Sludge leaves a cleaning head through a pipe at the foot of its rear wall. This part joins pipe and wall so that the pipe can be taken off. Datum: the pipe's centre, on the wall's outer face.
- Pipe: 76.1 outside, 2 wall, square to the wall. Its end passes through the wall.
- Wall: 4 mm sheet with a 76.5 mm hole. An upright slot, 54 wide and on the same centreline, runs through the hole from the wall's foot to well above it. The joint must cover the slot beside the pipe.
- Floor 46 below the centre; a chain case passes 45 above it. Brackets stand 89 to each side.
- Suction of 1 bar, about 0.45 kN along the pipe.
- Abrasive sludge. 40 a year.

Height is scarce: 46 mm down to the floor and 45 up to the chain case. A round flange with bolts all round wouldn't fit, so I make it wide and low, 136 x 85 with 10 mm corners. It keeps 3.5 mm off the floor and at least 2.5 off the case. Above and below the pipe only 4.2 mm of metal is left, which is enough for the weld and to bridge the 54 mm slot.

The bolts go out to the sides, where there is room. Four 9 mm holes for M8 sit at ±54 across and ±26 up. They land on solid wall, well outside the slot, and a nut has 14 mm to the pipe.

0.45 kN over four M8 is nothing, so stiffness sets the thickness. 6 mm of 304, laser cut, stays flat better under the pipe weld than the 4 mm wall would. The 76.5 mm bore lets the pipe slide through.

The model, in build123d:

```python
"""Pipe flange."""

from build123d import *

SIDES = (-1, 1)  # right, left
CLEAR = {3: 3.4, 5: 5.5, 6: 6.6, 8: 9, 10: 11, 12: 13.5, 16: 17.5}  # clearance holes
PIPE_D = 76.1
PIPE_HOLE = PIPE_D + 0.4
PIPE_FLANGE, PIPE_FLANGE_T = (136, 85), 6
PIPE_BOLTS = [(a * 54, b * 26) for a in SIDES for b in SIDES]

with BuildPart() as flange:
    with BuildSketch():
        RectangleRounded(*PIPE_FLANGE, 10)
    extrude(amount=PIPE_FLANGE_T)
    Hole(PIPE_HOLE / 2)
    with Locations(*PIPE_BOLTS):
        Hole(CLEAR[8] / 2)

result = flange.part
```
